The lid of a small box meets sloping side walls. This panel closes one side of the lid; the same piece must serve left and right. Datum: the lid's rear face and the underside of its top; sizes in mm forward and down.

- Case wall below, 3 thick, outer faces flush: its rim is level at 22 down from 0 to 10 forward, then falls in a straight line to 97 down at 197 forward.
- Never touch that rim: the lid rests elsewhere. Keep the gap under 1.
- The lid's front panel has its inner face 197.8 forward.
- A block inside takes a 2.2 screw at 26 forward and 10.5 down.
- The open lid sees at most a 2 N push at its front edge; more would tip the box.
- 20 a year.

The slope decides this piece. I let its lower edge follow the wall's rim at a constant 0.8 mm, measured upright. The gap then looks even, and small errors in hinge height don't make the panels touch.

It is routed from 3 mm MDF, the thickness of the wall below, so the faces line up. The panel is 197.8 mm long, 21.2 mm high at the rear and about 96.5 mm at the front. The first 10 mm of the lower edge are level, like the rim.

A 2 N push is slight for a panel this deep, which is loaded in its own plane and glued along its top and front edges. Its one hole, 2.6 mm across, takes the screw into the inner block near the hinges. The outline has no tight inside corner, so a 6 mm cutter goes all the way round; the hole is drilled. Without a countersink or recess the panel has no handed face, and turning it over makes the other side.

The part in CadQuery (millimetres):

```python
"""Lid side.

The sketch's x runs to the rear and its y up; the names and comments below call them y and z.
The brief's datum lies at x = 200, y = 187.
"""

import cadquery as cq

SMALL_CLEAR = 2.6
BOARD = 3  # fibreboard
DEPTH = 200
SIDE_FRONT, REAR_H = 90, 165
RAIL_D = 7
RAIL_Y = DEPTH - BOARD - RAIL_D
SIDE_SLOPE = (REAR_H - SIDE_FRONT) / (RAIL_Y - BOARD)
LID_PLAY = 0.8
HINGE_GAP = 4
LID_RIM = REAR_H + HINGE_GAP
LID_REAR_T, LID_REAR_H = 6, 18
LID_IN = LID_RIM + LID_REAR_H
LID_Y = (BOARD - LID_PLAY, DEPTH - LID_REAR_T)  # inner faces of its front and rear
LID_BLOCK_L = 40
LID_SIDE_SCREW = (LID_Y[1] - LID_BLOCK_L / 2, (LID_RIM + LID_IN - BOARD) / 2)  # y, z: into each block


def rim(y):
    """Height of the side walls' sloping edge."""
    return SIDE_FRONT + (y - BOARD) * SIDE_SLOPE


side = (
    cq.Workplane("XY")
    .polyline([
        (LID_Y[0], rim(LID_Y[0]) + LID_PLAY),
        (RAIL_Y, REAR_H + LID_PLAY),
        (DEPTH, REAR_H + LID_PLAY),
        (DEPTH, LID_IN),
        (LID_Y[0], LID_IN),
    ])
    .close()
    .pushPoints([LID_SIDE_SCREW])
    .circle(SMALL_CLEAR / 2)
    .extrude(BOARD)
)

result = side
```
